- Carries a small plastic oil container on the turning frame of a hanging robot arm, and shields it from spatter and knocks.
- The frame offers an upright face with two M8 threads side by side, 51 mm apart. Their line is the datum.
- Container: 90 mm wide, 80 mm deep, 170 mm high, 1.2 kg when full. Its body begins 121 mm below the datum. Two M6 threads in the middle of its back lie 156 and 256 mm below it.
- The M8 threads lie 24 and 75 mm in front of the plane of the container's back. The container's middle is 54 mm out from the frame's face.
- A hose leaves its upper end; a cap with a relief valve closes the lower end. Both stay reachable.
- 120 a year.

One folded channel does both jobs: its back holds the container, and its two legs shield the sides. Its ends stay open for the hose and the cap.

It is 108 mm wide outside. With 5 mm plate that leaves 98 mm between the legs for a 90 mm container. Legs 100 mm deep stand 15 mm past its front. The length of 325 mm runs from 24 mm above the M8 line to below the container's body.

One leg lies on the frame and has two 9 mm holes for the M8 screws. The other leg would block the key, so it has 15 mm holes opposite, wide enough for a 13 mm screw head too. Two 6.6 mm holes in the back take the container's M6 screws.

I choose S355 plate, because spatter would burn into a plastic guard. It is laser-cut flat with all its holes, then bent twice.

The model, in FreeCAD:

```python
"""Tank guard. As it hangs, y runs downward from its upper end, so the line of the M8 threads lies at y = 24.

GUARD_SCREWS holds these threads as the frame has them: the way from the middle of the guard's depth toward its back,
and the level, which also grows downward and is GUARD_Z at the guard's upper end.
"""

import FreeCAD as App
import Part
from FreeCAD import Vector

CLEARANCE = {3: 3.4, 4: 4.5, 5: 5.5, 6: 6.6, 8: 9, 10: 11, 12: 13.5, 16: 18, 20: 22}
GUARD_SCREWS = [(-30, 288), (21, 288)]
GUARD_W, GUARD_D, GUARD_H, GUARD_Z, GUARD_T = 108, 100, 325, 264, 5
GUARD_HOLES = [(1, CLEARANCE[8]), (-1, 15)]  # in one leg for the screws, in the other for the key
TANK_SCREWS = [(0, 180), (0, 280)]


def rounded(width, height, z, length, radius):
    """A block along y that stands on level z, with its two long lower edges rounded."""
    block = Part.makeBox(width, length, height, Vector(-width / 2, 0, z))
    edges = [e for e in block.Edges if abs(e.CenterOfMass.z - z) < 0.01 and abs(e.CenterOfMass.x) > width / 4]
    return block.makeFillet(radius, edges)


def folded(width, height, t, length):
    """A folded channel: its web lies on z = 0, x runs across it and y along it."""
    outside = rounded(width, height, 0, length, 2 * t + 1)
    inside = rounded(width - 2 * t, height, t, length, t + 1)
    return outside.cut(inside)


guard = folded(GUARD_W, GUARD_D, GUARD_T, GUARD_H)
holes = [Part.makeCylinder(CLEARANCE[6] / 2, 3 * GUARD_T, Vector(x, y, -GUARD_T)) for x, y in TANK_SCREWS]
for side, d in GUARD_HOLES:
    for y, z in GUARD_SCREWS:
        start = Vector(side * GUARD_W / 2 - 2 * GUARD_T, z - GUARD_Z, GUARD_D / 2 - y)
        holes.append(Part.makeCylinder(d / 2, 4 * GUARD_T, start, Vector(1, 0, 0)))

result = guard.cut(holes)
Part.show(result)
```
